Under a pool robot's carrying handle, a dark window covers a trough in the shell and shows five status lights, while leaving at least 25 mm for fingers below the middle of the handle's bar. From the trough's front edge, its floor and the centre plane: the trough is 130 mm wide at the floor and 192 mm wide 39.5 mm higher, with 24 mm corner radii; two 3.5 mm screws come up through the 3 mm floor 18 mm behind the edge and 45 mm to each side, through clear lugs 1.6 mm thick that must be clamped; the lights, 7 mm apart, end 33.6 mm behind the edge and 7.5 mm up; the deck lies 35.9 mm up, and the bar's underside 47 mm up, centred 34 mm behind the edge. It stands in sun and pool water, and 30,000 a year are made.

The window must pass light yet hide what lies behind it, and take knocks from hands. Dark-tinted polycarbonate does that, moulded in a polished cavity as an open hood. It has to be a UV-stabilised grade, since plain polycarbonate turns brittle in the sun.

Its top is 35.5 mm above the floor, just under the deck. It slopes gently back to a crease and then falls steeply. Below the middle of the bar this leaves about 31 mm for fingers. The sides follow the trough with about 0.2 mm clearance.

Two 7 mm bosses inside end 1.6 mm above the floor, so the screws that hold the window also clamp the lugs. Of a 13 mm screw, 8.4 mm is left to grip in the boss.

The wall is about 2.8 mm thick in front of the lights and stays clear of their ends. A groove about 1.5 mm wide and, measured level, 0.9 mm deep, 45.6 x 8.4 mm over all, frames the lit field on the outside. A slide forms it, since it faces backward.

CAD program (CadQuery, mm):

```python
"""Tail window. x runs across from the centre plane, y backward, z up; the trough's front edge is at y = 96 and its floor at z = 164.5."""

import math
from itertools import accumulate, pairwise
import cadquery as cq

DRAFT = 0.6
SIDES = (1, -1)
PILOT = {2.9: 2.3, 3.5: 2.8, 4.2: 3.3}  # holes for thread-forming screws
TROUGH_Y, TROUGH, TROUGH_R = 96, [(65, 164.5), (96, 204)], 24
WINDOW = [
    [(60, 90, 200), (58, 93, 200), (50, 96, 200), (30, 97.5, 200), (0, 98, 200)],
    [(97, 90, 196), (92, 104, 195), (76, 117, 193), (40, 123, 191.5), (0, 124.5, 191)],
    [(108, 90, 158), (101, 114, 158), (80, 134, 158), (42, 141, 158), (0, 142, 158)],
]
WINDOW_SCREWS = [(s * 45, 114) for s in SIDES]
LAMP_Z = 172
EAR_T = 1.6


def lean(height, draft=DRAFT):
    return height * math.tan(math.radians(draft))


def pegs(spots, z, d, length, draft=DRAFT):
    """Round bosses or holes of diameter d at each spot, narrowing upward from z."""
    cone = cq.Solid.makeCone(d / 2, d / 2 - lean(length, draft), length)
    return (
        cq.Workplane("XY", origin=(0, 0, z))
        .pushPoints(spots)
        .eachpoint(lambda loc: cone.moved(loc), True)
    )


def pilots(spots, z, screw, depth):
    """Cored holes for thread-forming screws, to size 4 mm from the mouth."""
    return pegs(spots, z, PILOT[screw] + 2 * lean(4), depth)


def ring_curves(rings):
    """Splines through the rings and their mirror images, on common parameters."""
    full = [[cq.Vector(*p) for p in ring] + [cq.Vector(-x, y, z) for x, y, z in ring[-2::-1]] for ring in rings]
    steps = [sum((ring[k + 1] - ring[k]).Length for ring in full) for k in range(len(full[0]) - 1)]
    parameters = [t / sum(steps) for t in (0, *accumulate(steps))]
    return [cq.Edge.makeSpline(ring, parameters=parameters) for ring in full]


def skin(rings):
    """A body through rings, the first and last of them flat, with creases at the others."""
    curves = ring_curves(rings)
    ends = [
        cq.Face.makeFromWires(cq.Wire.assembleEdges([c, cq.Edge.makeLine(c.endPoint(), c.startPoint())]))
        for c in (curves[0], curves[-1])
    ]
    bands = [cq.Face.makeRuledSurface(a, b) for a, b in pairwise(curves)]
    side = [ring[0] for ring in rings]
    rim = [cq.Vector(*p) for p in side] + [cq.Vector(-x, y, z) for x, y, z in reversed(side)]
    seam = cq.Face.makeFromWires(cq.Wire.makePolygon(rim, close=True))
    return cq.Workplane(obj=cq.Solid.makeSolid(cq.Shell.makeShell([*ends, *bands, seam])))


def heading(ring, k):
    if k == 0:
        return cq.Vector(0, 1, 0)
    if k == len(ring) - 1:
        return cq.Vector(-1, 0, 0)
    return cq.Vector(*ring[k + 1]) - cq.Vector(*ring[k - 1])


def spread(ring, by, drop=0, z=None):
    """The ring moved outward in plan, and down by drop or to the height z."""
    out = []
    for k, p in enumerate(ring):
        way = heading(ring, k)
        q = cq.Vector(*p) + cq.Vector(way.y, -way.x, 0).normalized() * by
        out.append((q.x, q.y, q.z - drop if z is None else z))
    return out


def beyond_seam(rings, y):
    return [[(ring[0][0], y, ring[0][2]), *ring[1:]] for ring in rings]


def trapezoid(side, y, length, grow=0, r=0):
    """A trough along y, from the (x, z) of its floor's corner and of its top corner; r rounds the first."""
    (x0, z0), (x1, z1) = side
    slope = (x1 - x0) / (z1 - z0)
    foot, top = x0 + grow * (math.hypot(1, slope) - slope), x1 + grow * math.hypot(1, slope)
    floor, front = z0 - grow, y - lean(z1 - z0)
    points = [(-foot, y, floor), (foot, y, floor), (top, front, z1), (-top, front, z1)]
    face = cq.Face.makeFromWires(cq.Wire.makePolygon([cq.Vector(*p) for p in points], close=True))
    corners = [v for v in face.Vertices() if v.Z < (z0 + z1) / 2]
    face = face.fillet2D(r + grow, corners)
    return cq.Workplane(obj=cq.Solid.extrudeLinear(face, cq.Vector(0, length, 0)))


def window_body():
    top, crease, foot = WINDOW
    floor = TROUGH[0][1]
    room = skin(beyond_seam([spread(top, -0.5, 2.5), spread(crease, -1.9, 2.2), spread(foot, -2.8, z=157)], 89))
    room = room.cut(pegs(WINDOW_SCREWS, floor, 7, 36, -DRAFT))  # bosses
    # the bosses stand on the clear lugs, which are EAR_T thick
    lugs = cq.Workplane("XY", origin=(0, 0, floor + EAR_T)).pushPoints(WINDOW_SCREWS).circle(4.5).extrude(-3)
    return (
        skin(WINDOW)
        .cut(room)
        .intersect(trapezoid(TROUGH, TROUGH_Y + 0.2, 94, -0.5, TROUGH_R).translate((0, 0, -0.5)))
        .cut(lugs)
        .cut(pilots(WINDOW_SCREWS, floor + EAR_T, 3.5, 26 - EAR_T))
    )


def lamp_groove():
    """The groove round the status light."""
    draft = DRAFT * 0.2
    outer = (
        cq.Workplane("XZ", origin=(0, 220, LAMP_Z))
        .placeSketch(cq.Sketch().rect(2 * 23, 2 * 4.4).vertices().fillet(4.3))
        .extrude(100, taper=draft)
    )
    k, grow = 1.9, lean(100, draft)
    inner = (
        cq.Workplane("ZX", origin=(0, 120, LAMP_Z))
        .placeSketch(
            cq.Sketch()
            .rect(2 * (4.4 - k + grow), 2 * (23 - k + grow))
            .vertices()
            .fillet(4.3 - k + grow)
        )
        .extrude(100, taper=draft)
    )
    return outer.cut(inner).cut(skin(beyond_seam([spread(ring, -0.9) for ring in WINDOW], 89)))


result = window_body().cut(lamp_groove())
```
